A light belt conveyor beside a lathe stands on two legs and is rolled about by hand. Each leg is a steel tube of 54 mm, braced on both sides by upright gussets 6 mm thick that reach 125 mm from the tube's axis, across the conveyor. Under each leg we need a foot for two swivel castors. A castor has an M10 stem and a round top of 40 mm; its wheel touches the floor 20 mm to the side of the stem, and it carries 40 kg at most. However the wheels turn, they must touch the floor outside the conveyor's 270 mm width, or it could tip. Floors are oily. 120 feet a year.

Tipping sets the length. The wheels must touch down more than 135 mm from the middle even when they have swung inward by 20, so the stems need more than 155. I put them at 167 mm, which leaves 147 mm in the worst position, and make the plate 410 mm long to cover the castors' tops.

With its wheel swung outward, a castor at its full 40 kg pushes up 62 mm beyond the gusset's end: 24 N m. On a section of 70 x 8 mm that is 33 MPa, so S235 plate will do, and the 8 mm keeps the plate flat when tube and gussets are welded on. The width of 70 mm gives the tube 8 mm on each side for its weld.

The 11 mm holes take the M10 stems, with nuts on top, clear of the gussets. Corners have a radius of 20 mm, because this plate passes at ankle height. The laser cuts outline and holes in one go, and no bending follows.

The part in OpenSCAD (millimetres):

```openscad
// Leg sole.

$fn = 96;

LEG_Z = [70, 470];
CASTOR_Y = 167;
SOLE_T = 8;
SOLE_SIZE = [70, 410];
CORNER_R = 20;
CLEARANCE = 11;  // M10
eps = 0.01;

module rectangle(size, r) {
    offset(r = r)
        square([size[0] - 2 * r, size[1] - 2 * r], center = true);
}

module sole() {
    translate([0, 0, LEG_Z[0] - SOLE_T])
        difference() {
            linear_extrude(height = SOLE_T)
                rectangle(SOLE_SIZE, CORNER_R);
            for (y = [-CASTOR_Y, CASTOR_Y])
                translate([0, y, -eps])
                    cylinder(d = CLEARANCE, h = SOLE_T + 2 * eps);
        }
}

sole();
```
